Design the shaft that carries a pair of wheels on a small welding carriage. Two go in each machine, 800 a year, and only the rear one also carries the drive gear. Measured along the shaft from the carriage's middle, in mm: 10 x 30 x 9 bearings have their outer faces at ±50; the wheels, 10 mm bore, bear on the inner rings, take 3 x 3 x 10 keys centred at ±56, and end at ±62 under a 2.2 washer and an M10 nut 8.4 high. A sprocket of 10 mm bore fills 29 to 41, with the same key at 35. The gear has a 15 mm bore, a hub from -5 to 13 and a 5 x 5 x 16 key, must not shift sideways, and runs between two 15 mm lip seals at -15.5 and 20.5. Torque is 10 N m, 13 at peak, and each wheel carries about 120 N.

At 800 a year I make one shaft for both positions. The front one carries an unused gear seat, and the stores hold one part.

It is turned from C45, 148 mm long: 10 mm at the ends and 15 mm from -41 to 29, for gear and seals. The left shoulder stops a bearing. The right one stops the sprocket, whose hub is clamped between shoulder and bearing by the wheel nut, so nothing else has to hold it sideways. A 0.4 mm chamfer leaves shoulder faces of 14.2 mm, so the left one bears on the inner ring only.

The gear sits in the middle of the plain 15 mm length, where no shoulder can hold it. Two grooves, 14.3 across and 1.1 wide, take circlips against its hub.

The weakest place in torsion is a 3 mm keyseat, 1.8 deep. Taken as a round shaft of 8.2 mm, it sees 16 x 10,000 / (π x 8.2³) = 92 MPa at 10 N m, and 120 MPa at the 13 N m peak, which C45 stands.

CAD program (build123d, mm):

```python
"""Axle."""

from build123d import *

KEY = (3, 10, 1.8, 1.4)
GEAR_KEY = (5, 16, 3, 2.3)
CIRCLIP_T = 1
CIRCLIP_GROOVE = 14.3
CIRCLIP_SLOT = 1.1
SPROCKET_HUB = (17, 12)
AXLE_D = 15
AXLE_EDGE = 0.4
AXLE_END_X = 74
AXLE_BEARING, BEARING_X, KEY_X = (10, 30, 9), 50, 56  # 6200; its outer face; the wheels' keys
WORM_X = 4
GEAR_HUB = (24, 18)
UP = (Align.CENTER, Align.CENTER, Align.MIN)
X = Vector(1, 0, 0)
Z = Vector(0, 0, 1)


def rod(d, z0, z1, mode=Mode.ADD):
    with Locations((0, 0, min(z0, z1))):
        Cylinder(d / 2, abs(z1 - z0), align=UP, mode=mode)


def rims(part, *rings):
    """The circular edges of given diameter and height on the z axis."""
    circles = part.edges().filter_by(GeomType.CIRCLE)
    return [e for e in circles for d, z in rings if abs(2 * e.radius - d) < 1e-3 and (e.arc_center - Vector(0, 0, z)).length < 1e-3]


def keyseat(key, d, z):
    """In a shaft of the diameter d, on its +x side."""
    with BuildSketch(Plane.YZ.offset(d / 2), mode=Mode.PRIVATE) as seat:
        with Locations((0, z)):
            SlotOverall(key[1], key[0], rotation=90)
    extrude(seat.sketch, amount=key[2], dir=-X, mode=Mode.SUBTRACT)


def groove(d, root, z0, z1):
    with BuildSketch(Plane.XY.offset(z0), mode=Mode.PRIVATE) as ring:
        Circle(d)
        Circle(root / 2, mode=Mode.SUBTRACT)
    extrude(ring.sketch, amount=z1 - z0, dir=Z, mode=Mode.SUBTRACT)


SHOULDERS = (AXLE_BEARING[2] - BEARING_X, BEARING_X - AXLE_BEARING[2] - SPROCKET_HUB[1])  # the sprocket is clamped between shoulder and bearing
SPROCKET_X = SHOULDERS[1] + SPROCKET_HUB[1] / 2
AXLE_KEYS = [(KEY, AXLE_BEARING[0], x) for x in (-KEY_X, SPROCKET_X, KEY_X)] + [(GEAR_KEY, AXLE_D, WORM_X)]  # one axle serves both ends
AXLE_GROOVES = [WORM_X + side * (GEAR_HUB[1] + CIRCLIP_T) / 2 - CIRCLIP_SLOT / 2 for side in (-1, 1)]


def axle_blank():
    with BuildPart() as axle:
        rod(AXLE_BEARING[0], -AXLE_END_X, AXLE_END_X)  # h6 for 6200 bearings, whose rings the M10 wheel nuts clamp
        rod(AXLE_D, *SHOULDERS)  # h7, for the seals and the worm wheel
        chamfer(rims(axle, (AXLE_BEARING[0], -AXLE_END_X), (AXLE_BEARING[0], AXLE_END_X)), 1)
        chamfer(rims(axle, *[(AXLE_D, x) for x in SHOULDERS]), AXLE_EDGE)
        for x in AXLE_GROOVES:
            groove(AXLE_D, CIRCLIP_GROOVE, x, x + CIRCLIP_SLOT)
    return axle.part


with BuildPart() as axle:
    add(axle_blank())
    for key, d, x in AXLE_KEYS:
        keyseat(key, d, x)

result = axle.part
```
